The lower end of a sliding beam needs a plate that takes the lift cylinder's force. Datum: the beam's lower end face, at the middle of its front edge; y runs rearward.

- Beam: 66 x 36 mm, M5 threads at x ±26.5, y 7 and 29; 4 mm pins at x ±16, y 4.
- Lift rod: a joint with an M10 stud, 25 mm long, at x 59, y -21. It pulls up with 340 N and pushes down with 390 N.
- Shock absorber: its cap meets the plate's top at x -33, y -20 with about 530 N.
- Belt wheel's fork on top: M5 at x 51 and 67, y 25 and 39; 4 mm pins at x 59, y 13 and 51.
- A second beam slides past behind: 36 mm wide from y 36, with a 15 mm wide rail in front of it that reaches to y 21.

Another unit comes within 35 mm below the beam's end. The plate travels with the arm, so mass counts. 400 a year.

Four neighbours in one plane make this a flat plate, milled from 6061-T6. It is 12 mm thick: the M5 heads sink 5.4 mm from below, and the joint's 25 mm stud still has room for a lock nut.

The outline follows the loads. A broad wing on the right carries both the lift rod and the belt wheel, so the two forces meet in the same metal. Where it joins the beam it is about 38 mm long, and the push makes 390 × 26 / (38 × 12² / 6) = 11 MPa. The taut belt draws its wheel up, which adds to the rod's pull: with 600 N allowed for the belt, (340 + 600) × 26 / (38 × 12² / 6) = 27 MPa, still far below the 240 MPa or so at which 6061-T6 yields.

A small ear on the left meets the absorber. It is 18 mm wide and takes the push 18 mm out from the plate's edge, which gives 530 × 18 / (18 × 12² / 6) = 22 MPa.

The rear edge is notched in two steps, 39 mm wide for the second beam and 22 mm for its rail, which leaves 3 mm in front of the rail. Pin holes locate the beam and the fork, so the screws take no side load. They do hold the plate up against the rod's push and the absorber: about the beam's rear edge, the front screw by the ear feels at most 530 × 56 / 29 = 1.0 kN, and an M5 clamps with some 6 kN.

The part in CadQuery (millimetres):

```python
"""Rod plate. One ear takes the piston rod, and the other meets the absorber of the up stroke."""

import cadquery as cq

CLEAR = {3: 3.4, 4: 4.5, 5: 5.5, 6: 6.6, 8: 9, 10: 11}
SINK = {4: (8, 4.4), 5: (10, 5.4), 6: (11, 6.4), 8: (14, 8.4)}  # counterbores: across, deep
PIN_D = 4
CARRIAGE_Y = -321
ARM_X = -20
SEAT_Y = 25
LIFT_AT = (39, 32)
UP_SHOCK_AT = (-53, 33)
GUIDE_H = 28
BEAM_Y = CARRIAGE_Y + SEAT_Y + GUIDE_H
BEAM_D = 36
BEAM_PORTS = [(x, y) for x in (-26.5, 26.5) for y in (7, 29)]
BEAM_PINS = [(-16, 4), (16, 4)]
ROD_PLATE_T = 12
IDLER_AT = (39, -236)
FORK_SCREWS = (16, 14)
FORK_PIN_Y = 19
SIDES = (-1, 1)
TIGHT = 0.02  # play of the pins in this plate's holes


def grid(across, along):
    return [(a * across / 2, b * along / 2) for a in SIDES for b in SIDES]


FORK_AT = (IDLER_AT[0] - ARM_X, IDLER_AT[1] - BEAM_Y)  # from the middle of the first beam's face
FORK_HOLES = [(FORK_AT[0] + x, FORK_AT[1] + y) for x, y in grid(*FORK_SCREWS)]
FORK_PINS = [(FORK_AT[0], FORK_AT[1] + s * FORK_PIN_Y) for s in SIDES]

(x, y), (u, v) = [(p[0] - ARM_X, CARRIAGE_Y + p[1] - BEAM_Y) for p in (LIFT_AT, UP_SHOCK_AT)]

# corners of the outline: x, y, radius
corners = [
    (-34, 12, 6),
    (u - 9, -2, 6),
    (u - 9, v - 9, 8),
    (u + 9, v - 9, 8),
    (u + 9, -2, 6),
    (x - 20, -2, 6),
    (x - 14, y - 14, 8),
    (76, y - 14, 8),
    (76, 58, 3),
    (40, 58, 3),
    (36, BEAM_D, 4),
    (19.5, BEAM_D, 0),
    (19.5, 32, 3.5),
    (11, 32, 0),
    (11, 18, 3.5),
    (-11, 18, 3.5),
    (-11, 32, 0),
    (-19.5, 32, 3.5),
    (-19.5, BEAM_D, 0),
    (-34, BEAM_D, 2),
]

plate = cq.Workplane("XY").polyline([c[:2] for c in corners]).close().extrude(-ROD_PLATE_T)
for cx, cy, r in corners:
    if r:
        corner = cq.selectors.NearestToPointSelector((cx, cy, -ROD_PLATE_T / 2))
        plate = plate.edges("|Z").edges(corner).fillet(r)

plate = plate.pushPoints([(x, y)]).hole(10.5)
plate = plate.pushPoints(BEAM_PINS + FORK_PINS).hole(PIN_D + TIGHT)

# screw holes, counterbored from below
plate = plate.pushPoints(BEAM_PORTS + FORK_HOLES).hole(CLEAR[5])
sink_d, sink_depth = SINK[5]
plate = (
    plate.copyWorkplane(cq.Workplane("XY", origin=(0, 0, -ROD_PLATE_T)))
    .pushPoints(BEAM_PORTS + FORK_HOLES)
    .circle(sink_d / 2)
    .cutBlind(sink_depth)
)

result = plate
```
